- Joins a robot's wheel to its drive shaft and lets the wheel come off with hand tools.
- Datum: the face that meets a 30 mm seal sleeve on the shaft.
- Shaft: 25 mm, with an 8 x 7 x 20 key centred 13 mm outboard. An end bolt with a 40 mm washer clamps at 26 mm.
- Wheel: 45 mm pilot bore, 8 mm web, four M10 x 20 bolts with 2 mm washers on a 70 mm circle. Its web seats 11 mm outboard of the datum. The rim's 106 mm bore must pass over the hub.
- Fixed housing: 80 mm across, its end face 3.3 mm inboard. Screw heads on it come within 1.1 mm of the datum plane, out to 77.6 mm diameter. Mud must be kept off the shaft seal in this face.
- Torque 50 Nm at peak, both ways; wheel load 880 N.
- 80 a year.

At 50 Nm the key pushes with 50 / 0.0125 = 4 kN. On 3 mm of height and 12 mm of straight flank that is about 111 MPa, reversing. C45 takes it with margin and also holds the M10 threads, which get worn by wheel changes. The hub is turned from bar, the keyway is broached and the part is zinc plated.

The flange is 104 mm across, so the 106 mm rim bore passes with 1 mm all round. It is 11 mm thick, enough for the 10 mm of bolt that passes the web and a washer. A 44.9 mm pilot centres the wheel.

On the inner side a rim stands 5 mm proud round an 83 mm recess. It overlaps the fixed housing by 1.7 mm with a 1.5 mm radial gap, which keeps thrown mud off the seal, and the recess clears the screw heads.

CAD program (CadQuery, mm):

```python
"""Hub. z points outboard along the shaft, from the end face of the rim round the recess; the brief's datum is the recess's floor, at z = 5."""

import cadquery as cq

POD_D = 80
BEARING_BORE = 25
HUB_D, HUB_FLANGE, HUB_L, HUB_PILOT, WHEEL_PCD = 104, 11, 26, 45, 70  # the wheel's rim passes over the hub
KEY_W = 8

HUB_RECESS = 5  # the flange reaches over the end of the fixed housing, and keeps mud off the seal
HUB_KEY_TOP = 15.8  # DIN 6885
WHEEL_BOLT_D = 10
CHAMFER = 0.8

rim_r = HUB_D / 2
pilot_r = (HUB_PILOT - 0.1) / 2
recess_r = (POD_D + 3) / 2
bore_r = BEARING_BORE / 2
flange_top = HUB_RECESS + HUB_FLANGE
length = HUB_RECESS + HUB_L

# Corners (r, z), with a chamfer on every edge that stands out
half_section = [
    (rim_r - CHAMFER, 0),
    (rim_r, CHAMFER),
    (rim_r, flange_top - CHAMFER),
    (rim_r - CHAMFER, flange_top),
    (pilot_r, flange_top),
    (pilot_r, length - CHAMFER),
    (pilot_r - CHAMFER, length),
    (bore_r + CHAMFER, length),
    (bore_r, length - CHAMFER),
    (bore_r, HUB_RECESS + CHAMFER),
    (bore_r + CHAMFER, HUB_RECESS),
    (recess_r, HUB_RECESS),
    (recess_r, CHAMFER),
    (recess_r + CHAMFER, 0),
]

hub = cq.Workplane("XZ").polyline(half_section).close().revolve(360, (0, 0), (0, 1))

keyway = cq.Workplane("XY").box(HUB_KEY_TOP, KEY_W, length, centered=(False, True, False))

wheel_bolts = (
    cq.Workplane("XY", origin=(0, 0, flange_top))
    .polarArray(WHEEL_PCD / 2, 45, 360, 4)
    .circle(WHEEL_BOLT_D / 2)
    .extrude(-HUB_FLANGE)
)

result = hub.cut(keyway).cut(wheel_bolts)
```
